On a rail cart's axle, a wheel sits on a 70.06 seat, its bore chamfered to 74 at the face, and its outer bearing sits apart from it on the 60.02 journal. Something has to keep that distance and give the bearing's seal a surface to run on.

- Distance from wheel face to bearing ring: 20.
- Seal: for an 80 shaft, its lip 9.3 from the wheel's face. It arrives with the housing, from the bearing's side.
- The journal starts in a 1.2 fillet that ends 0.2 outside the wheel's face.
- The part turns with the axle and must neither creep nor let grease past underneath.
- Dust and rain reach the wheel's side.
- 240 a year.

One ring does both jobs: 20 long as the spacer, 80 outside as the seal's track. I turn it from C45 hollow bar, so little is bored away. Bare C45 has only about 200 HB, where a lip in dust wants 55 HRC, and rain would rust it. So the outside is hard-chromed, to about 900 HV or 67 HRC, with the bore and both faces masked to keep the fit and the 20. The 80 is then plunge-ground to Ra 0.2 to 0.8, which leaves no spiral to pump grease past the lip, and 0.03 of chrome stays on. The shrink fit swells the outside by 0.045, so I have it ground 0.07 to 0.13 under 80; on the axle it is then within the 80 h11 that the seal wants. The bare bore and faces are oiled until the ring is fitted.

The bore is 59.96, which makes it 0.06 tight on the journal. That grips at about 46 MPa, enough to stop creep and close the path for grease, with some 164 MPa of hoop stress at the bore. Heated 150 degrees above the axle it grows 0.11 and drops on freely.

The full 80 runs for 13 from the wheel, past the lip at 9.3. The last 7 taper to 74, so the arriving seal climbs on without folding. A 0.8 chamfer in the bore clears the journal's fillet, and the ring sits flat on the wheel.

CAD program (OpenSCAD, mm):

```openscad
// Spacer sleeve.

$fn = 192;

WHEEL_HALF = 50;
// where the wheel-side seals run
LAND_D = 80;
LAND_NOSE_D = 74;
LAND_LEAD = 7;
HOUSING_AT = 54;
HOUSING_SHOULDER = 14;
FLOAT = 2;  // the outer bearing stands this far off its shoulder
INNER_BEARING_AT = HOUSING_AT + HOUSING_SHOULDER;
OUTER_BEARING_AT = INNER_BEARING_AT + FLOAT;
SLEEVE_L = OUTER_BEARING_AT - WHEEL_HALF;
SLEEVE_BORE = 59.96;  // shrunk on the journal, 0.06 tight

// nominal, with its hard chrome
SLEEVE_OUTSIDE = [
    [LAND_NOSE_D / 2, SLEEVE_L],
    [LAND_D / 2, SLEEVE_L - LAND_LEAD],
    [LAND_D / 2, 0]
];
SLEEVE_INSIDE = [
    [SLEEVE_BORE / 2 + 0.8, 0],
    [SLEEVE_BORE / 2, 0.8],
    [SLEEVE_BORE / 2, SLEEVE_L - 0.5],
    [SLEEVE_BORE / 2 + 0.5, SLEEVE_L]
];

rotate_extrude()
    polygon(concat(SLEEVE_OUTSIDE, SLEEVE_INSIDE));
```
